This part closes a servo's gear room, holds the shafts' upper ends and carries the mounting. Datum: joint face z = 0, body centre x = y = 0; shafts at y = 0.

- Case below: 61 x 30 mm, 1 mm gasket, M2.5 screws at (±28, ±12.5) reaching z 4.9, 2.5 mm dowels at (6.5, ±10) reaching z 3.55.
- Output, x -18.5: 8 mm shaft, gear 21.14 mm across up to z 7.8, needle bearing 12 x 8 mm from z 12.6, O-ring 8 x 1 above. The horn starts at z 22.7.
- Bushes at x -4.5, 7.5 and 16.05: 6, 5 and 5 mm outside, starting at z 12.6, 12.9 and 8.6. Wheels at the first two: 19.1 and 13.9 mm across.
- Plate: rests on z 4.6, cut-out 62 x 31 mm, M5 bolts on 72.5 x 16 mm.

Loads: 9.8 N m, and 600 N sideways at z 28.9. Rain and dust. 1,000 a year.

Bearing, bushes and dowels must line up, so I mill 6061-T6 from billet and cut all their seats from the joint side in one set-up. The top follows in a second. Black anodising protects it outdoors.

The body is 61 x 30 mm, 0.5 mm a side inside the cut-out. The gear room has a radius of 10.85 mm at the output, which clears the gear by 0.28 mm and leaves a 1.15 mm end wall.

The needle bearing is pressed into an 11.98 mm seat. Its end closes the O-ring's groove, 9.75 mm across, so no separate retainer is needed. The 20 mm boss ends 0.3 mm below the horn.

The ears are 3.6 mm thick. The side load's moment about the plate is 600 x 24.3 = 14.6 N m, or 456 N a bolt across 16 mm. The bolt stands 5.75 mm from the wall: 456 x 5.75 / (15 x 3.6² / 6) = 81 MPa, well below yield.

The model, in build123d:

```python
"""Gear housing, same way up as in the brief; z = 0 here lies 37.6 mm below the joint face (Z_JOINT)."""

import math
from build123d import *

UP = (Align.CENTER, Align.CENTER, Align.MIN)
LEAD = 0.3  # lead-in of seats and edge break
PRESS = 0.02  # interference of press fits
SLIP = 0.02  # play of located and bonded fits
DRILL_POINT = 140
LENGTH, WIDTH, HEIGHT, CORNER_R = 61, 30, 59.4, 2.5
COVER_H, MIDDLE_H = 5, 32
Z_BASE = 0.6
Z_LOW = Z_BASE + COVER_H  # lower joint
Z_JOINT = Z_LOW + MIDDLE_H  # upper joint
Z_SHOULDER = Z_JOINT + 12.7
Z_ROOF = Z_JOINT + 19.1
Z_BOSS = Z_BASE + HEIGHT
X_OUT = -18.5  # output axis
SCREW_X = 28
SCREW_Y = 12.5
CASE_SCREWS = [(i * SCREW_X, j * SCREW_Y) for i in (-1, 1) for j in (-1, 1)]
UPPER_FLAT = 20.5
REBATE_DEPTH = 0.8
REBATE_W = 2.3
EAR_LENGTH, EAR_T, EAR_R = 82.4, 3.6, 3.5
Z_EAR = Z_JOINT + 1
EAR_PITCH_X, EAR_PITCH_Y, EAR_HOLE = 72.5, 16, 5.2  # mounting face: four M5 bolts
ROOF_NEAR_R, ROOF_FAR_R, ROOF_FAR_X = 11.5, 12, 12.4  # the raised deck's round ends
ROOF_FLAT_FROM, ROOF_FLAT_TO = -16.4, 12  # where it is as wide as the body
ROOF_CORNER_R, ROOF_BLEND_R, ROOF_FOOT_R = 3, 3.2, 1
BOSS_D, BOSS_EDGE_R = 20, 1
Z_CAVITY, Z_VAULT = Z_SHOULDER - 1.8, 50.2  # ceilings under shoulder and raised deck
OUT_ROOM_R, CENTRE_ROOM_R, SECOND_ROOM_R, BEARING_ROOM_R, ROOM_CORNER_R = 10.85, 10, 7.4, 8.6, 3.2
LAND_FROM, LAND_W, PILLAR_W = -13.5, 1, 5.6  # the land inside the gasket, and the pillars that take the dowels
Z_LAND = Z_JOINT + 0.1  # land and pillars stay clear of the gear deck, which is set in the top of the case below and holds the dowels, so that the housing seats on its four corners
BUSH_BOSS_D, Z_BUSH_BOSS, SPOT_DEPTH, BUSH_ROOM = 8, 46.2, 0.3, 0.5
SHAFT_HOLE, SEAL_GROOVE_D, SEAL_GROOVE_W = 8.2, 9.75, 1.2  # O-ring 8 x 1, squeezed 12%; the needle bearing closes its groove
CASE_TAP_DEPTH, DOWEL_DEPTH, DOWEL_ROOM = 6, 4.4, 0.6
STAGES = [(0.3, 13, 72, 0.4), (0.3, 12, 45, 0.4), (0.5, 11, 37, 0.4), (0.7, 11, 29, 0.4)]
CENTRES = [m * (pinion + wheel) / 2 for m, pinion, wheel, shift in STAGES]
X_GEAR = {k: X_OUT + sum(CENTRES[k:]) for k in (1, 2, 3)}
BUSH_BORE, BUSH_L = {1: 3, 2: 3, 3: 4}, {1: 2.5, 2: 2.5, 3: 3.6}
BUSH_WALL = 1
BUSH_SEAT = {k: bore + 2 * BUSH_WALL for k, bore in BUSH_BORE.items()}
DOWEL_X = 6.5
DOWEL_D = 2.5
DOWELS = [(DOWEL_X, j * 10) for j in (-1, 1)]
Z_HIGH_SEAT = {1: Z_BUSH_BOSS, 2: Z_VAULT + SPOT_DEPTH, 3: Z_VAULT}
CUP_OD = 12
CUP_L = 8
TAP_PITCH = {2: 0.4, 2.5: 0.45, 3: 0.5}


def at_height(z, sketch):
    return Pos(0, 0, z) * sketch


def ring_profile(*points):
    """Half section for a revolve about z, from (radius, z) points."""
    with BuildSketch(Plane.XZ) as profile:
        Polygon(*points, align=None)
    return profile.sketch


def body_outline():
    with BuildSketch() as outline:
        RectangleRounded(LENGTH, WIDTH, CORNER_R)
    return outline.sketch


def octagon(flat, inset=0, radius=0):
    """The body's outline with its corners cut at 45 degrees from x = flat, moved in by inset."""
    with BuildSketch() as outline:
        Rectangle(LENGTH - 2 * inset, WIDTH - 2 * inset)
        chamfer(outline.vertices(), LENGTH / 2 - flat - inset * (2 - math.sqrt(2)))
        if radius:
            fillet(outline.vertices(), radius)
    return outline.sketch


def tapped_hole(d, depth):
    """A blind thread running down from z = 0, with its core hole two pitches deeper."""
    pitch = TAP_PITCH[d]
    core, end = (d - pitch) / 2, depth + 2 * pitch
    point = core / math.tan(math.radians(DRILL_POINT / 2))
    with BuildPart() as hole:
        revolve(ring_profile((0, 0), (d / 2, 0), (d / 2, -depth), (core, -depth), (core, -end), (0, -end - point)), Axis.Z)
    return hole.part


def seat(d, depth):
    """A bore running up from z = 0, with a lead-in."""
    with BuildPart() as bore:
        revolve(ring_profile((0, 0), (d / 2 + LEAD, 0), (d / 2, LEAD), (d / 2, depth), (0, depth)), Axis.Z)
    return bore.part


def reamed(d, depth, room):
    """A blind seat running up from z = 0; its drilled hole goes on by room."""
    with BuildPart() as bore:
        add(seat(d, depth))
        Cylinder(d / 2 - 0.05, depth + room, align=UP)
    return bore.part


def flipped(x, y, z):
    return Location((x, y, z), (180, 0, 0))


def roof_end(corner_x, centre_x, radius, side):
    """One end of the raised deck, y > 0: the ends of its corner arc, blend and round."""
    corner, centre = Vector(corner_x, WIDTH / 2 - ROOF_CORNER_R), Vector(centre_x, 0)
    a, b, gap = ROOF_CORNER_R + ROOF_BLEND_R, radius + ROOF_BLEND_R, (corner - centre).length
    swing = math.degrees(math.acos((b * b + gap * gap - a * a) / (2 * b * gap)))
    blend = centre + (corner - centre).normalized().rotate(Axis.Z, -side * swing) * b
    return [Vector(corner_x, WIDTH / 2), corner + (blend - corner) * (ROOF_CORNER_R / a), centre + (blend - centre) * (radius / b), Vector(centre_x + side * radius, 0)]


def roof_outline():
    near, far = roof_end(ROOF_FLAT_FROM, X_OUT, ROOF_NEAR_R, -1), roof_end(ROOF_FLAT_TO, ROOF_FAR_X, ROOF_FAR_R, 1)
    with BuildSketch() as outline:
        with BuildLine():
            Line(near[0], far[0])
            for points, radius, side in ((near, ROOF_NEAR_R, -1), (far, ROOF_FAR_R, 1)):
                for start, end, r in zip(points, points[1:], (ROOF_CORNER_R, -ROOF_BLEND_R, radius)):
                    RadiusArc(start, end, side * r)
            mirror(about=Plane.XZ)
        make_face()
    return outline.sketch


def ear_outline():
    with BuildSketch() as outline:
        RectangleRounded(EAR_LENGTH, WIDTH, EAR_R)
    return outline.sketch


def gear_room():
    with BuildSketch() as room:
        add(octagon(UPPER_FLAT, REBATE_W + LAND_W))
        with Locations((DOWEL_X, 0)):
            Rectangle(PILLAR_W, WIDTH, mode=Mode.SUBTRACT)
        fillet(room.vertices(), ROOM_CORNER_R)
        for x, r in ((X_OUT, OUT_ROOM_R), (X_GEAR[2], SECOND_ROOM_R)):
            with Locations((x, 0)):
                Circle(r)
    return room.sketch


def gear_vault():
    with BuildSketch() as room:
        for x, r in ((X_OUT, BEARING_ROOM_R), (X_GEAR[3], CENTRE_ROOM_R), (X_GEAR[2], BUSH_BOSS_D / 2)):
            with Locations((x, 0)):
                Circle(r)
    return room.sketch


def deck_land():
    """The land inside the gasket, which lies over the gear deck's edge."""
    with BuildSketch() as land:
        add(octagon(UPPER_FLAT, REBATE_W, 2))
        split(bisect_by=Plane.YZ.offset(LAND_FROM))
    return land.sketch


with BuildPart() as housing:
    # raised deck with its foot fillet, trimmed to the body
    with Locations((0, 0, Z_JOINT)):
        Box(LENGTH + 4 * ROOF_FOOT_R, WIDTH + 4 * ROOF_FOOT_R, Z_SHOULDER - Z_JOINT, align=UP)
    extrude(at_height(Z_SHOULDER, roof_outline()), amount=Z_ROOF - Z_SHOULDER, dir=(0, 0, 1))
    fillet(housing.faces().filter_by(Plane.XY).sort_by(Axis.Z)[1].inner_wires()[0].edges(), ROOF_FOOT_R)
    chamfer(housing.edges().group_by(Axis.Z)[-1], LEAD)
    extrude(at_height(Z_JOINT, body_outline()), amount=Z_ROOF - Z_JOINT, mode=Mode.INTERSECT)
    # output boss
    with Locations((X_OUT, 0, Z_ROOF)):
        Cylinder(BOSS_D / 2, Z_BOSS - Z_ROOF, align=UP)
    fillet(housing.edges().sort_by(Axis.Z)[-1], BOSS_EDGE_R)
    # ears
    extrude(at_height(Z_EAR, ear_outline()), amount=EAR_T)
    with BuildSketch(Plane.XY.offset(Z_EAR)):
        with GridLocations(EAR_PITCH_X, EAR_PITCH_Y, 2, 2):
            Circle(EAR_HOLE / 2)
    extrude(amount=EAR_T, mode=Mode.SUBTRACT)
    # gasket rebate, relief over the gear deck, and the room for the gears
    with BuildSketch(Plane.XY.offset(Z_JOINT)):
        add(octagon(UPPER_FLAT))
        add(deck_land(), mode=Mode.SUBTRACT)
    extrude(amount=REBATE_DEPTH, mode=Mode.SUBTRACT)
    extrude(at_height(Z_JOINT, deck_land()), amount=Z_LAND - Z_JOINT, mode=Mode.SUBTRACT)
    extrude(at_height(Z_JOINT, gear_room()), amount=Z_CAVITY - Z_JOINT, mode=Mode.SUBTRACT)
    extrude(at_height(Z_CAVITY, gear_vault()), amount=Z_VAULT - Z_CAVITY, mode=Mode.SUBTRACT)
    # boss of gear 1's bush, spot face of gear 2's, and the three seats
    with Locations((X_GEAR[1], 0, Z_BUSH_BOSS)):
        Cylinder(BUSH_BOSS_D / 2, Z_CAVITY - Z_BUSH_BOSS, align=UP)
    with Locations((X_GEAR[2], 0, Z_VAULT)):
        Cylinder(BUSH_BOSS_D / 2, SPOT_DEPTH, align=UP, mode=Mode.SUBTRACT)
    for k, z in Z_HIGH_SEAT.items():
        with Locations((X_GEAR[k], 0, z)):
            add(reamed(BUSH_SEAT[k], BUSH_L[k] + BUSH_ROOM, BUSH_ROOM), mode=Mode.SUBTRACT)
    # seat of the needle bearing, O-ring groove and shaft hole
    with Locations((X_OUT, 0, Z_VAULT)):
        add(seat(CUP_OD - PRESS, CUP_L), mode=Mode.SUBTRACT)
        Cylinder(SEAL_GROOVE_D / 2, CUP_L + SEAL_GROOVE_W, align=UP, mode=Mode.SUBTRACT)
        Cylinder(SHAFT_HOLE / 2, Z_BOSS - Z_VAULT, align=UP, mode=Mode.SUBTRACT)
    # dowel holes in the pillars, threads in the joint face
    with Locations(*[(x, y, Z_LAND) for x, y in DOWELS]):
        add(reamed(DOWEL_D + SLIP, DOWEL_DEPTH, DOWEL_ROOM), mode=Mode.SUBTRACT)
    with Locations(*[flipped(x, y, Z_JOINT) for x, y in CASE_SCREWS]):
        add(tapped_hole(2.5, CASE_TAP_DEPTH), mode=Mode.SUBTRACT)

result = housing.part
```
